This block carries a sampler's piercing needle and leads air down it, sealed round an inner 0.8 mm needle that slides through; 1,000 a year, in solvent vapour. From the needle's axis and the block's resting face (x right, y back, z up) it takes the needle's M4 nut from below at z 9 (5.2 mm spigot), an M3 air elbow from the left at z 15, a 6 mm guide rod, glued in, at x 10, y 16.2 with a 9.5 mm spring round it pressing down at z 7 with up to 46 N, and the loop of a 7 mm tension spring at x 9.5, y 7, z 2. A slider fills x 0 to 5 behind y 7.1, a blade passes right of x 5.5 within y ±2, a skirt passes at y -4.3, a head comes down to z 21, and a stop meets the underside left of x -1 behind y 4.

The rod stands behind the slider's front and the needle ahead of it, so the block is an L. A small tower holds the needle, and a 7 mm thick arm passes right of the slider to the rod.

I mill it from brass, which takes the small threads and the 1 mm needle bore cleanly, and nickel-plate it against the vapour. Needle bore and rod seat are made square to one face, so that the needle runs parallel to the rod. The seat's 0.03 mm of play over 6.7 mm could still let the rod lean by 0.2 mm in 50, so a jig must hold it square to that face while the glue sets.

At the stop, 46 N acts about 17 mm from the contact, a moment of 0.78 N m. The rod takes it through its close 6.03 mm seat.

On top, a 2.4 mm gland holds an O-ring of 1.02 mm cord. Round a 0.8 mm needle only 0.8 mm is left for it, a squeeze of 22%. A wider recess above takes a guide bush. The tension spring's loop hangs on a 2 mm cross pin in a 2.2 mm slot, and the arm is cut down to z 4 there for its coils.

CAD program (build123d, mm):

```python
"""Air block. Holds the piercing needle, and leads air down round the sample needle.

x and y count from the needle's axis; the resting face, z 0 in the brief, lies at z = 210 here.
"""

import math
from build123d import *

RIGHT = (1, 0, 0)
LEFT = (-1, 0, 0)
BACK = (0, 1, 0)
UP = (0, 0, 1)
DOWN = (0, 0, -1)
CUT = Mode.SUBTRACT
SLIDER_T = 5
SLIDER_FRONT = 7.1
ROD_AT = (10, 16.2)
ROD_SEAT = 6.03
LUG_U = 14.5
LUG_HALF = 4.5
LUG_ZS = ((206, 210), (282, 288))
AIR_ZS, AIR_LEFT, AIR_PORT_Z, AIR_SEAT_Z = (219, 230.5), -5.5, 225, 217
GLAND = (2.4, 1.3)
NEEDLE_BUSH = (4, 1.2)
AIR_THREAD = 6.3
AIR_BORE = 7.7
STRIPPER_U = 9.5
HOOK_V = 7
FORK_W, FORK_END, FORK_TOP, FORK_PIN, FORK_PIN_Z = 2.2, 11.2, 214, (2, 8), 212  # the tension spring's loop goes round a pin in this fork, with free air under it
LEAD_IN = 0.5  # chamfer at the mouth of a seat


def at(point, way=UP, across=None):
    """A place whose z runs along way."""
    return Plane(point, x_dir=across or (BACK if abs(way[0]) > 0.9 else RIGHT), z_dir=way).location


def rect(u0, u1, v0, v1, r=0):
    return [(u0, v0, r), (u1, v0, r), (u1, v1, r), (u0, v1, r)]


def sketch(corners):
    """A face from its corners (u, v), each with a radius if it is rounded."""
    if sum(a[0] * b[1] - a[1] * b[0] for a, b in zip(corners, corners[1:] + corners[:1])) < 0:
        corners = corners[::-1]
    points, runs = [Vector(c[:2]) for c in corners], []
    for k, corner in enumerate(corners):
        p, r = points[k], corner[2] if len(corner) > 2 else 0
        a, b = (points[k - 1] - p).normalized(), (points[(k + 1) % len(points)] - p).normalized()
        half = math.radians(a.get_angle(b)) / 2
        reach = r / math.tan(half)
        runs.append((p + a * reach, p + (a + b).normalized() * (r / math.sin(half) - r), p + b * reach) if r else (p,))
    with BuildSketch() as face:
        with BuildLine():
            for run, following in zip(runs, runs[1:] + runs[:1]):
                if len(run) == 3:
                    ThreePointArc(*run)
                if (following[0] - run[-1]).length > 1e-5:
                    Line(run[-1], following[0])
        make_face()
    return face.sketch


def prism(axis, start, end, corners, draft=0, mode=Mode.ADD, end_r=0):
    """Extrudes an outline along x, y or z from start to end; draft narrows it on the way, and end_r rounds its far edges."""
    k = "xyz".index(axis)
    spot = lambda level, u=0, v=0: Vector(*[u, v][:k], level, *[u, v][k:])
    plane = Plane(at(spot(start), tuple(spot(math.copysign(1, end - start)))))
    outline = sketch([(*tuple(plane.to_local_coords(spot(start, u, v)))[:2], *r) for u, v, *r in corners])
    with BuildPart() as tool:
        extrude(outline, amount=abs(end - start), taper=draft)
        if end_r:
            fillet(tool.faces().sort_by(Axis.Z)[-1].edges(), end_r)
    add(plane * tool.part, mode=mode)


def block(x0, x1, y0, y1, z0, z1, mode=Mode.ADD):
    with Locations(((x0 + x1) / 2, (y0 + y1) / 2, (z0 + z1) / 2)):
        Box(abs(x1 - x0), abs(y1 - y0), abs(z1 - z0), mode=mode)


def bosses(points, way, d, length, draft=0, mode=Mode.ADD):
    foot = (Align.CENTER, Align.CENTER, Align.MIN)
    with Locations(*[at(p, way) for p in points]):
        if draft:
            Cone(d / 2, d / 2 - length * math.tan(math.radians(draft)), length, align=foot, mode=mode)
        else:
            Cylinder(d / 2, length, align=foot, mode=mode)


def holes(points, way, d, depth, draft=0):
    bosses(points, way, d, depth, draft, CUT)


def drilled(points, way, d, depth, angle=118):
    """Holes that end in the drill's point."""
    with BuildPart() as drill:
        turned([(0, 0), (d / 2, 0), (d / 2, depth), (0, depth + d / 2 / math.tan(math.radians(angle / 2)))])
    with Locations(*[at(p, way) for p in points]):
        add(drill.part, mode=CUT)


def countersunk(points, way, d, lead=LEAD_IN):
    """Lead-in chamfers at the mouths of holes."""
    holes(points, way, d + 2 * lead, lead + 0.2, 45)


def dowelled(points, way, d, depth):
    """Reamed blind holes, with the drilled hole going on under them."""
    holes(points, way, d, depth)
    drilled(points, way, d - 0.2, depth + 0.5)


def slots(axis, start, end, centres, du, dv):
    """Round-ended slots, du by dv, through a sheet."""
    k = "xyz".index(axis)
    with BuildPart() as punch:
        prism(axis, start, end, rect(-du / 2, du / 2, -dv / 2, dv / 2, min(du, dv) / 2))
    with Locations(*[(*c[:k], 0, *c[k:]) for c in centres]):
        add(punch.part, mode=CUT)


def turned(profile, mode=Mode.ADD):
    """Revolves corners (r, z) about z."""
    revolve(Plane.XZ * sketch(profile), Axis.Z, mode=mode)


(low, high), foot = AIR_ZS, LUG_ZS[0][1]
with BuildPart() as air:
    block(AIR_LEFT, 4, -4, 4, low, high)
    front, back = ROD_AT[1] - LUG_HALF, ROD_AT[1] + LUG_HALF
    prism("z", foot, AIR_SEAT_Z, [(AIR_LEFT, 4), (LUG_U, 4), (LUG_U, back, 2), (SLIDER_T + 0.05, back), (SLIDER_T + 0.05, SLIDER_FRONT - 0.05), (AIR_LEFT, SLIDER_FRONT - 0.05)])
    block(AIR_LEFT, 4, 4, SLIDER_FRONT - 0.05, AIR_SEAT_Z, low + 4)
    prism("x", 4, LUG_U, [(0, FORK_TOP), (front, FORK_TOP, 1.5), (front, high), (0, high)], mode=CUT)  # room for the tension spring's coils
    slots("z", foot, AIR_SEAT_Z, [(STRIPPER_U, 0)], FORK_W, 2 * FORK_END)
    dowelled([(LUG_U, HOOK_V, FORK_PIN_Z)], LEFT, *FORK_PIN)
    holes([(SLIDER_T - 1, SLIDER_FRONT + 1, foot)], UP, 3.2, high - foot)  # relief for the slider's corner
    holes([(*ROD_AT, foot)], UP, ROD_SEAT, AIR_SEAT_Z - foot)
    countersunk([(*ROD_AT, foot)], UP, ROD_SEAT, 0.3)
    holes([(0, 0, low)], UP, 4, AIR_THREAD)
    drilled([(0, 0, low)], UP, 3.3, AIR_BORE, 140)
    holes([(0, 0, low)], UP, 1, high - low)
    holes([(0, 0, high)], DOWN, *NEEDLE_BUSH)
    holes([(0, 0, high - NEEDLE_BUSH[1])], DOWN, *GLAND)  # for the air seal
    holes([(AIR_LEFT, 0, AIR_PORT_Z)], RIGHT, 3, -AIR_LEFT)

result = air.part
```
